Hold a welding torch out from a robot's tool flange, electrically apart from it. Origin: centre of the flange's face, z outward, x toward the torch.

- **Insulating disc on the flange:** 62 across, top at z = 7; a 6 mm pin stands in it at radius 25, 90°. An 8 mm passage runs through its middle and on through the bracket.
- **Four M6 screws** on radius 25, first at 45°, in insulating bushes: body 8 across and 10 long, collar 11.6 across. The bushes must reach into the disc.
- **Torch clamp:** centre at x = 178, z = 180; torch axis tilted 13° toward the flange's axis. The clamp's lug lies on the plane y = 0, on its −y side, 12 thick, ending 74 from the torch axis. On the +y side the clamp's body begins 31 from that axis. Three M5 screws are 42 (±12 along the torch) and 65 (0) from that axis; two 5 mm dowels are at 53 (±12).

The torch weighs 1 kg; if it jams, the wrist can push with 70 N m. The robot carries this part, among spatter. 500 a year.

The torch stands far to the side of the flange, so the bracket is a round foot with a cranked web. Stiffness and low weight count, which suits an A356 casting. Investment casting gives thin ribs and clean pockets; then only foot, lap and the head's end need milling.

The web is 20 mm thick and the crank 30 mm wide. An 8 mm pocket in each side leaves a 4 mm middle between two edge ribs, since bending in the crank's plane uses the middle least.

The foot is 66 mm across. A recess 5 mm deep takes the disc, and the foot's edge stays 2 mm off the flange, so metal can't touch metal. The bushes' seats are at z = 14, which puts their ends 3 mm into the disc. Left open, the gaps could still be bridged by spatter: the M6 heads, 10 mm across, are joined to the flange and have only 1 mm of air round them in their 12 mm pockets, which open toward the weld. So once the screws are tight, their pockets and the 2 mm gap under the foot's edge are filled flush with silicone sealant. It has to be dug out before a screw is loosened, and renewed afterwards.

At the head half the web is cut away to y = 0. The clamp's lug laps over the 10 mm that remain, and two dowels fix its place. A relief along the step lets the lug lie flat. The head's end is milled to 31.5 mm from the torch axis, 0.5 mm short of the clamp's body. At 31 mm it would lie right against that body, and a head a little too long would keep the dowels out of their holes.

The part in FreeCAD (millimetres):

```python
"""Torch bracket."""

import math
import FreeCAD as App
import Part
from FreeCAD import Vector

LEAD_IN = 0.5
ISO_CIRCLE_R = 25
ISO_PIN = 6
FOOT_D, FOOT_H, FOOT_BLEND = 66, 23, 4
DISC_D = 62
DISC_T = 7
DISC_RECESS = 5
BUSH_D = 8
FOOT_POCKET = 12
PASSAGE, PIN_L, PIN_OUT = 8, 10, 3.5  # through disc and foot; the pins of flange and foot, and how far they stand into the disc
BLIND_POCKET = 6  # depth of the two pockets between the foot's screws
WEB = 20
CRANK_ANGLE, CRANK_WIDTH, CRANK_START = 32, 30, (11, FOOT_H)
SLOT_WIDTH, SLOT_FROM, SLOT_TO, SLOT_DEPTH = 17, 33, 130, 8
CLAMP_AT, TORCH_TILT = (178, 180), 13
NECK_HALF = 16
LAP_HALF = 20
LAP_TOP, LAP_GAP = -31, 0.5  # where the clamp's body begins, and how far short of it the head ends
LAP_END = -74
LAP_KNEE = -52
LAP_SCREWS, LAP_RELIEF = ((-42, -12), (-42, 12), (-65, 0)), (4, 2)
LAP_SCREW = 5
LAP_PINS = ((-53, -12), (-53, 12))
LAP_PIN = (5, 12)

X, Y, Z = Vector(1, 0, 0), Vector(0, 1, 0), Vector(0, 0, 1)


def drilled(at, direction, d, depth, above=0.5):
    """A blind hole from a face into the material, with the drill's point."""
    r = d / 2
    return [Part.makeCylinder(r, depth + above, at - direction * above, direction),
            Part.makeCone(r, 0, r * math.tan(math.radians(31)), at + direction * depth, direction)]


def spaced(count):
    return [(n + 0.5) * 360 / count for n in range(count)]


def on_circle(r, z, angles):
    return [Vector(r * math.cos(math.radians(a)), r * math.sin(math.radians(a)), z) for a in angles]


def tan(degrees):
    return math.tan(math.radians(degrees))


CLAMP = App.Placement(Vector(CLAMP_AT[0], 0, CLAMP_AT[1]), App.Rotation(Y, -TORCH_TILT))  # z along the torch, x away from the bracket
CRANK = App.Placement(Vector(CRANK_START[0], 0, CRANK_START[1]), App.Rotation(Y, CRANK_ANGLE))  # z along the crank
FOOT_Z, FOOT_SEAT = DISC_T - DISC_RECESS, 14  # the foot's lower edge, and the floor of its screws' pockets; silicone fills the gap under the edge and these pockets
FLANGE_PIN_ANGLE, FOOT_PIN_ANGLE = 270, 90


def in_side_view(frame, x, z):
    return frame.multVec(Vector(x, 0, z))


def crank_corner(side, neck):
    """Where an edge of the crank meets an edge of the neck."""
    start, edge = in_side_view(CRANK, side * CRANK_WIDTH / 2, 0), CRANK.Rotation.multVec(Z)
    through, normal = in_side_view(CLAMP, 0, neck), CLAMP.Rotation.multVec(Z)
    return start + edge * ((through - start).dot(normal) / edge.dot(normal))


def bracket_web():
    root = in_side_view(CRANK, CRANK_WIDTH / 2, CRANK_WIDTH / 2 * tan(CRANK_ANGLE) - 3)
    head = [(LAP_KNEE, -LAP_HALF), (LAP_TOP - LAP_GAP, -LAP_HALF), (LAP_TOP - LAP_GAP, LAP_HALF), (LAP_KNEE, LAP_HALF)]
    heel = [in_side_view(CRANK, -CRANK_WIDTH / 2, 2), Vector(-28, 0, FOOT_H + 5), Vector(-28, 0, FOOT_H - 3)]
    return [root, crank_corner(1, -NECK_HALF), *[in_side_view(CLAMP, *corner) for corner in head], crank_corner(-1, NECK_HALF), *heel]


def slot(y):
    """A pocket along the crank, from y to y + SLOT_DEPTH."""
    r = SLOT_WIDTH / 2
    a, b = Vector(r, y, SLOT_FROM), Vector(r, y, SLOT_TO)
    c, d = Vector(-r, y, SLOT_TO), Vector(-r, y, SLOT_FROM)
    outline = Part.Wire([
        Part.LineSegment(a, b).toShape(),
        Part.Arc(b, Vector(0, y, SLOT_TO + r), c).toShape(),
        Part.LineSegment(c, d).toShape(),
        Part.Arc(d, Vector(0, y, SLOT_FROM - r), a).toShape(),
    ])
    return Part.Face(outline).extrude(Vector(0, SLOT_DEPTH, 0)).transformed(CRANK.toMatrix())


def root_blend():
    """The strip on the foot that blends into both sides of the web."""
    x, half, top = -28, WEB / 2, FOOT_H + FOOT_BLEND
    wide, mid = half + FOOT_BLEND, FOOT_BLEND * math.sqrt(0.5)
    a, b = Vector(x, -wide, FOOT_H), Vector(x, wide, FOOT_H)
    c, d = Vector(x, half, top), Vector(x, -half, top)
    outline = Part.Wire([
        Part.LineSegment(a, b).toShape(),
        Part.Arc(b, Vector(x, wide - mid, top - mid), c).toShape(),
        Part.LineSegment(c, d).toShape(),
        Part.Arc(d, Vector(x, mid - wide, top - mid), a).toShape(),
    ])
    return Part.Face(outline).extrude(Vector(56, 0, 0))


def bracket_blank():
    """Foot and web, with a pocket in each side."""
    corners = bracket_web()
    profile = Part.Face(Part.makePolygon(corners + corners[:1]))
    web = profile.translated(Vector(0, -WEB / 2, 0)).extrude(Vector(0, WEB, 0))
    web = web.makeFillet(6, [e for e in web.Edges if abs(e.CenterOfMass.y) < 0.01 and e.CenterOfMass.z > FOOT_H + 6])
    web = web.cut([slot(-WEB / 2), slot(WEB / 2 - SLOT_DEPTH)])
    web = web.makeFillet(2, [e for e in web.Edges if abs(abs(e.CenterOfMass.y) + SLOT_DEPTH - WEB / 2) < 0.01])
    foot = Part.makeCylinder(FOOT_D / 2, FOOT_H - 0.8 - FOOT_Z, Vector(0, 0, FOOT_Z))
    foot = foot.fuse(Part.makeCone(FOOT_D / 2, FOOT_D / 2 - 0.8, 0.8, Vector(0, 0, FOOT_H - 0.8)))
    return web.fuse(root_blend()).fuse(foot).removeSplitter()


def bracket_holes():
    holes = []
    for at in on_circle(ISO_CIRCLE_R, 0, spaced(4)):
        holes.append(Part.makeCylinder(FOOT_POCKET / 2, FOOT_H - FOOT_SEAT + 0.5, at + Z * FOOT_SEAT))
        holes.append(Part.makeCylinder((BUSH_D + 0.2) / 2, FOOT_H - DISC_T + 0.5, at + Z * (DISC_T - 0.5)))
    for at in on_circle(ISO_CIRCLE_R, DISC_T, [FOOT_PIN_ANGLE]):
        holes += drilled(at, Z, ISO_PIN, PIN_L - PIN_OUT + 0.5)
    holes.append(Part.makeCylinder(PASSAGE / 2, 43, Vector(0, 0, DISC_T - 0.5)))
    for x, z in LAP_SCREWS:
        holes.append(Part.makeCylinder(LAP_SCREW / 2, WEB / 2 + 1, CLAMP.multVec(Vector(x, -0.5, z)), Y))
    for x, z in LAP_PINS:
        holes += drilled(in_side_view(CLAMP, x, z), Y, LAP_PIN[0], LAP_PIN[1] / 2 + 0.5)
    return holes


step_x = LAP_END - 0.3
bracket = bracket_blank()
bracket = bracket.cut(Part.makeCone(DISC_D / 2 + LEAD_IN, DISC_D / 2, LEAD_IN, Vector(0, 0, FOOT_Z)))
bracket = bracket.cut(Part.makeCylinder(DISC_D / 2, DISC_RECESS - LEAD_IN, Vector(0, 0, FOOT_Z + LEAD_IN)))
for end, depth in ((LAP_TOP + 6, 0), (step_x + LAP_RELIEF[0], LAP_RELIEF[1])):  # the lap, and the relief along its step
    lap = Part.makeBox(end - step_x, WEB, 60, Vector(step_x, depth - WEB, -30))
    bracket = bracket.cut(lap.transformed(CLAMP.toMatrix()))
for hole in bracket_holes():
    bracket = bracket.cut(hole)
for at in on_circle(ISO_CIRCLE_R, FOOT_H - BLIND_POCKET, (FLANGE_PIN_ANGLE, FOOT_PIN_ANGLE)):
    bracket = bracket.cut(Part.makeCylinder(FOOT_POCKET / 2, BLIND_POCKET, at))

result = bracket.removeSplitter()
Part.show(result)
```
